When a 600 V, 400 A switch opens, its arc is drawn down through a stack of five steel plates under each jaw, and this part forms either side wall of that stack. The plates are 2 mm thick and 50 mm wide, with a 16 mm wide tab on each side whose end is spread to lock the stack together; their centres lie 81 to 109 mm below the switch base's seat, 7 mm apart. The base offers screw holes for 4.2 mm tapping screws driven from below, 35 mm out from the blade's centre plane and 27 mm to the front and rear of the jaw's centre, and the jaw's cross bolt reaches 24.3 mm out. The wall must insulate and withstand brief arcs in 40 °C air; 6,000 a year.

I mould the cheek in BMC, a glass-filled polyester that insulates and resists tracking after an arc. It is a 3 mm wall, 76 mm long and 117 mm high. Its inner face stands 25 mm from the blade's plane, which matches the plates and clears the jaw's bolt by 0.7 mm.

Five slots of 16.2 x 2.2 mm take the plates' tabs with 0.1 mm of play all round. Once the tabs are spread outside, two cheeks and five plates handle as one cartridge. Below the last slot 7 mm of wall remains.

Two feet, 4 mm thick, turn outward at the top and lie against the base. Their screw holes are slots, open at the outer end. A closed hole would run across the mould's opening direction and need a sliding core; an open slot comes out with the two halves.

Slots and feet are symmetrical front to rear, so the same moulding, turned round, makes the opposite wall.

The model, in OpenSCAD:

```openscad
// Chute cheek, drawn lying on its inner face: Z points outward from the blade,
// and Y points up, with the switch base's seat at Y = 0.

$fn = 96;

T = 2;
CHUTE_L = 76;
CHEEK_T = 3;
ARC_TAB = 16;
ARC_DROPS = [for (i = [0:4]) 81 + 7 * i];
CHEEK_SCREWS = [-27, 27];
CHEEK_REACH = 10;

eps = 0.01;

module plate() {
    length = ARC_DROPS[len(ARC_DROPS) - 1] + 8;
    linear_extrude(CHEEK_T)
        difference() {
            translate([-CHUTE_L / 2, -length])
                square([CHUTE_L, length]);
            for (drop = ARC_DROPS)
                translate([0, -drop])
                    square([ARC_TAB + 0.2, T + 0.2], center = true);
        }
}

module foot(size = [20, 4], height = 12, taper = 0.5) {
    inset = height * tan(taper);
    linear_extrude(height, scale = [1 - 2 * inset / size[0], 1 - 2 * inset / size[1]])
        square(size, center = true);
}

// screw slot, open at the foot's outer end and narrowing toward the wall
module screw_slot(width = 4.8, height = 11, angle = 89) {
    narrow = width - 2 * height / tan(angle);
    rotate([90, 0, 0])
        translate([0, 0, -eps])
            linear_extrude(4 + 2 * eps)
                polygon([
                    [-narrow / 2, -height / 2],
                    [narrow / 2, -height / 2],
                    [width / 2, height / 2],
                    [-width / 2, height / 2]
                ]);
}

difference() {
    union() {
        plate();
        // feet
        for (u = CHEEK_SCREWS)
            translate([u, -2, CHEEK_T])
                foot();
    }
    for (u = CHEEK_SCREWS)
        translate([u, 0, CHEEK_REACH + 3])
            screw_slot();
}
```
